Beside the shoe of a walking exoskeleton, an upright links the foot plate to the free-swinging ankle joint. The datum is the ankle axis. The plate's top face is 79 mm below it, with countersunk holes for M5 screws at 0 and 24 mm fore and aft. At the axis a 10 mm pivot carries two flanged bushes, 12 mm outside and 4.5 mm long, with flanges 0.85 mm thick; the whole stack must fit in 12 mm. Two fixed buffers, 12 mm across, stand 28 mm from the axis, 62.7° either side of straight down, and must stop the foot at 20° each way. The upright carries the machine's weight, 191 N, and up to 14 N m sideways. It works close to the floor, in dust and damp. One design for both feet, 100 a year.

The buffers set the neck. To meet them at 20°, its sides must lie 28 × sin 42.7° − 6 = 13 mm from the centreline, so it is 26 mm wide. The pivot sets the thickness: 10 mm plus two flanges is 11.7 mm, which leaves 0.3 mm of play.

The worst section is across the 12 mm bore, where 14 mm of width remains. The 14 N m bends it sideways with 14,000/233 = 60 N/mm², well within 6061.

The foot widens to 70 mm so that the three M5 screws can stand 24 mm apart. It is 18 mm high at its ends, enough for 13.5 mm of thread. A 20 mm radius leads into the neck. The profile and bore are milled from plate in one setting and the threads in a second. It is symmetrical, so it fits either foot.

The model, in CadQuery:

```python
"""Ankle upright."""

import cadquery as cq

LEAD_IN = 0.4
NECK = 26
ANKLE_Z = 95
UPRIGHT_Z = (-11, -1)
SOLE_T = 11
FOOT_PLATE_T = 5
TREAD = SOLE_T + FOOT_PLATE_T
ANKLE_BUSH = 12
UPRIGHT_SCREWS = (-24, 0, 24)
PITCH = {2.5: 0.45, 3: 0.5, 4: 0.7, 5: 0.8, 6: 1, 8: 1.25}


def tap(body, spots, d, depth):
    """A thread, with its core hole three pitches deeper."""
    return body.pushPoints(spots).cboreHole(d - PITCH[d], d, depth, depth + 3 * PITCH[d])


foot = TREAD - ANKLE_Z
upright = (
    cq.Workplane("XY", origin=(0, 0, UPRIGHT_Z[0]))
    .moveTo(-35, foot)
    .lineTo(35, foot)
    .lineTo(35, foot + 18)
    .lineTo(NECK / 2, -40)
    .lineTo(NECK / 2, 0)
    .threePointArc((0, NECK / 2), (-NECK / 2, 0))
    .lineTo(-NECK / 2, -40)
    .lineTo(-35, foot + 18)
    .close()
    .extrude(UPRIGHT_Z[1] - UPRIGHT_Z[0])
)
for y, radius in ((foot, 1), (foot + 18, 10), (-40, 20)):
    upright = upright.edges("|Z").filter(lambda e: abs(e.Center().y - y) < 0.01).fillet(radius)

# A close bore with its lead-in.
upright = (
    upright.copyWorkplane(cq.Workplane("XY", origin=(0, 0, UPRIGHT_Z[1])))
    .cskHole(ANKLE_BUSH, ANKLE_BUSH + 2 * LEAD_IN, 90)
)

upright = tap(
    upright.copyWorkplane(cq.Workplane("XZ", origin=(0, foot, sum(UPRIGHT_Z) / 2))),
    [(x, 0) for x in UPRIGHT_SCREWS], 5, 13.5,
)

result = upright
```
